Close a pool robot's battery case from the front, and carry the whole 1.3 kg block in the chassis. Pool depth 3 m, so 30 kPa from outside; IP68 and flame retardant.

Datum: floor midway between the axles; x right, y forward, z up, mm.

The case has a sealing rim at y -160, 3 wide, outlined by x ±112 and z 16 to 108 with corners of 8 mm radius, for 2.5 mm cord. Behind it, at y -162.5, are pilots for 2.9 mm screws at x 0, ±50 and ±100, z 12.5 and 111.5. Bosses for 4 mm screws end at y -158, at x ±122, z 46 and 78.

The cell pack reaches forward to y -135.5, within x ±73 and z 24 to 89. Its foremost parts are two cell holders, 8 high, from z 30 and 74, which the cover must keep at that height; ribs in the case back them. A cable gland and a vent, both M12, belong at x -92, z 62 and 87. The chassis wall ahead lies at y -130.5. Its side walls, at about x ±135, have screw holes at y -143, z 34 and 100. Keep within z 7 to 118.

Yearly need: 30,000.

The pack stands 24.5 mm proud of the case's rim, so the cover is a 2.8 mm plate with a cup moulded into it. The cup is 147 by 74 mm inside, with a 2.6 mm floor that ends about 2 mm short of the chassis wall. At 30 kPa that floor, if free, sees about 12 MPa at its edges, well within PC-ABS. It would also bend 0.6 mm inward, but after 0.15 mm it meets the cell holders, which pass their share of the load to the case's ribs.

Water pressure pushes the cover onto its seal. Ten bosses, 4.5 mm high, bottom on the case and set the gap at 2.0 mm, so the cord is always squeezed by a fifth, however hard the screws are driven. Two ribs, one inside and one outside the rim, hold the cord in place.

Four lugs reach forward to the chassis' side walls, with pilots for screws from outside. They carry the block. Gland and vent go through plain 12.3 mm holes on a flat face, where their gaskets seal.

The part in FreeCAD (millimetres):

```python
"""Battery cover."""

import math

import FreeCAD as App
import Part
from FreeCAD import Vector

SIDES = (1, -1)
DRAFT, LEAST_DRAFT = 1.0, 0.55
WALL = 2.6
COVE, RIB_COVE = 1.3, 0.7  # inside corners between walls, and at the roots of ribs and bosses
GAP = 0.3  # between mouldings that pass or run
PILOT, BOSS, CLEAR = 3.2, 8.4, 4.5  # for 4 mm thread-forming screws
SMALL_BOSS = 6.2
SMALL_CLEAR = 3.2
FAR = 240  # beyond the robot
AXLE_Y, AXLE_Z = 143, 67
WHEEL_HOLE_R = 33
CHEEK_X = (134.4, 138.5)
CHASSIS_TOP_Z = 130.5
GLAND_HOLE = 12.3
BATTERY_HALF, BATTERY_Z, BATTERY_Y, BATTERY_ROOM_HALF, BATTERY_WALL = 134, (16, 108), (-197, -160), 112, 3
BATTERY_SCREWS, BATTERY_FIXINGS, BATTERY_GLAND, BATTERY_VENT = [(122, 46), (122, 78)], [(-AXLE_Y, AXLE_Z + way * WHEEL_HOLE_R) for way in SIDES], (-92, 62), (-92, 87)
RIM_SCREWS = [(50 * k, z) for z in (BATTERY_Z[0] - 3.5, BATTERY_Z[1] + 3.5) for k in range(-2, 3)]  # so close that the cover stays down on its O-ring
COVER_Y = (-158, -155.2)
CUP = (-73.6, 73.6, 22, 96, 3)
CUP_Y = -135.35
HOLDER_Z = (30, 74)
HOLDER_H = 8


def point(axis, u, v, w):
    return Vector(*{"x": (w, u, v), "y": (u, w, v)}[axis])


def lean(depth, draft=DRAFT):
    """How far a drafted face moves over that depth."""
    return abs(depth) * math.tan(math.radians(draft))


def rect(u0, u1, v0, v1, r=0):
    return u0, u1, v0, v1, r


def plate(centre, width, height, r=0):
    return rect(centre[0] - width / 2, centre[0] + width / 2, centre[1] - height / 2, centre[1] + height / 2, r)


def inset(corners, by):
    """The outline moved inward, with its radii."""
    u0, u1, v0, v1, r = corners
    return rect(u0 + by, u1 - by, v0 + by, v1 - by, r and max(r - by, 0.2))


def outline(corners, w, axis="y"):
    u0, u1, v0, v1, r = corners
    if not r:
        return Part.makePolygon([point(axis, u, v, w) for u, v in ((u0, v0), (u1, v0), (u1, v1), (u0, v1), (u0, v0))])
    runs = []
    for u, v, start in ((u0 + r, v0 + r, 180), (u1 - r, v0 + r, 270), (u1 - r, v1 - r, 0), (u0 + r, v1 - r, 90)):
        angles = [math.radians(start + turn) for turn in (0, 45, 90)]
        runs.append([point(axis, u + r * math.cos(a), v + r * math.sin(a), w) for a in angles])
    edges = []
    for run, after in zip(runs, [*runs[1:], runs[0]]):
        edges.append(Part.Arc(*run).toShape())
        edges.append(Part.LineSegment(run[-1], after[0]).toShape())
    return Part.Wire(edges)


def prism(corners, w0, w1, draft=DRAFT, axis="y"):
    """The outline extruded from w0 to w1, narrowing by the draft."""
    if not draft:
        return Part.Face(outline(corners, w0, axis)).extrude(point(axis, 0, 0, w1 - w0))
    return Part.makeLoft([outline(corners, w0, axis), outline(inset(corners, lean(w1 - w0, draft)), w1, axis)], True, True)


def through(corners, w0=-FAR, w1=FAR):
    return prism(corners, w0, w1, 0, "x")


def rod(d, centre, y0, y1, draft=DRAFT):
    """A boss or core pin, d across at y0."""
    base, way = point("y", *centre, y0), Vector(0, y1 - y0, 0)
    if not draft:
        return Part.makeCylinder(d / 2, abs(y1 - y0), base, way)
    return Part.makeCone(d / 2, d / 2 - lean(y1 - y0, draft), abs(y1 - y0), base, way)


def pilot(centre, x0, x1, d=PILOT):
    """The hole for a thread-forming screw, with its lead-in at x0."""
    way = math.copysign(1, x1 - x0)
    lead_in = Part.makeCone(d / 2 + 0.55, d / 2 + 0.08, 0.6, point("x", *centre, x0), Vector(way, 0, 0))
    core = Part.makeCone(d / 2 + 0.08, d / 2 + 0.08 - lean(x1 - x0, LEAST_DRAFT), abs(x1 - x0) - 0.6, point("x", *centre, x0 + way * 0.6), Vector(way, 0, 0))
    return lead_in.fuse(core)


def both(shape):
    """The shape and its mirror image on the left."""
    return [shape, shape.mirror(Vector(0, 0, 0), Vector(1, 0, 0))]


def edges_at(shape, y):
    """Its edges in the plane at y whose middle lies within the battery's rim."""
    found = []
    for edge in shape.Edges:
        middle = edge.CenterOfMass
        within = abs(middle.x) < BATTERY_ROOM_HALF + 1 and BATTERY_Z[0] - 1 < middle.z < BATTERY_Z[1] + 1
        if within and abs(middle.y - y) < 0.01 and all(abs(v.Y - y) < 0.01 for v in edge.Vertexes):
            found.append(edge)
    return found


def band(path, outer, inner, w0, w1, draft=DRAFT):
    """A rib along a closed path, between two distances inside it."""
    return prism(inset(path, outer), w0, w1, draft).cut(prism(inset(path, inner), w0, w1, -draft))


def battery_rim():
    return rect(-BATTERY_ROOM_HALF, BATTERY_ROOM_HALF, *BATTERY_Z, 8)


def cheek_x(z):
    """The inner face of the chassis' side wall in the battery's bay."""
    return CHEEK_X[0] + lean(CHASSIS_TOP_Z + 0.5 - z, LEAST_DRAFT)


def fixing_hollows(spot):
    """The pilot in one of the cover's lugs, the pocket beside it, and what lies beyond the lug's end."""
    (y, z), end = spot, cheek_x(spot[1]) - 0.06
    return [pilot(spot, end, end - 14.2), prism(rect(COVER_Y[1], y - 4, z - 1.8, z + 1.8, 1), end, end - 14.2, DRAFT, "x"), through(rect(COVER_Y[0], y + 6, z - 5, z + 5), end, FAR)]


(face, back), (low, top), path, cup = COVER_Y, BATTERY_Z, battery_rim(), rect(*CUP)

cover = prism(rect(-BATTERY_HALF, BATTERY_HALF, low - 2.3, top + 8, 4), face, back)
cover = cover.fuse(prism(inset(cup, -WALL), back - 1, CUP_Y + WALL, LEAST_DRAFT)).removeSplitter()
cover = cover.makeFillet(COVE, edges_at(cover, back))
cover = cover.makeFillet(COVE + WALL, edges_at(cover, CUP_Y + WALL))

cover = cover.fuse([band(path, -2.1, -GAP, face, face - 4), band(path, BATTERY_WALL + GAP, BATTERY_WALL + 2.1, face, face - 4)]).removeSplitter()
cover = cover.makeFillet(RIB_COVE, edges_at(cover, face))

cover = cover.fuse([prism(plate((x, z + 2), SMALL_BOSS + 1.6, SMALL_BOSS + 5.6, 3.6), face, back) for x, z in RIM_SCREWS if z < low]).removeSplitter()
cover = cover.fuse([rod(SMALL_BOSS, spot, face, BATTERY_Y[1] - 2.5) for spot in RIM_SCREWS]).removeSplitter()

for y, z in BATTERY_FIXINGS:
    lug = prism(rect(118.5, 137, z - BOSS / 2, z + BOSS / 2), face, y + 5, LEAST_DRAFT)
    lug = lug.common(through(rect(face - 5, y + 4.3, z - 4.3, z + 4.3, 4.2)))
    cover = cover.fuse(both(lug)).removeSplitter()
    cover = cover.cut([one for hollow in fixing_hollows((y, z)) for one in both(hollow)]).removeSplitter()

cover = cover.cut(prism(cup, face, CUP_Y, LEAST_DRAFT)).removeSplitter()
cover = cover.makeFillet(COVE, edges_at(cover, CUP_Y))

rails = [z for base in HOLDER_Z for z in (base - 0.95, base + HOLDER_H + 0.95)]
cover = cover.fuse([one for z in rails for one in both(prism(rect(70, CUP[1] + 1, z - 0.9, z + 0.9), CUP_Y + 1, face, LEAST_DRAFT))]).removeSplitter()

holes = [rod(SMALL_CLEAR + 0.1, spot, face - 5, back + 1, 0) for spot in RIM_SCREWS]
holes += [rod(GLAND_HOLE, spot, face - 1, back + 1, 0) for spot in (BATTERY_GLAND, BATTERY_VENT)]
holes += [one for spot in BATTERY_SCREWS for one in both(rod(CLEAR, spot, face - 1, back + 1, 0))]
cover = cover.cut(holes).removeSplitter()

result = cover
Part.show(result)
```
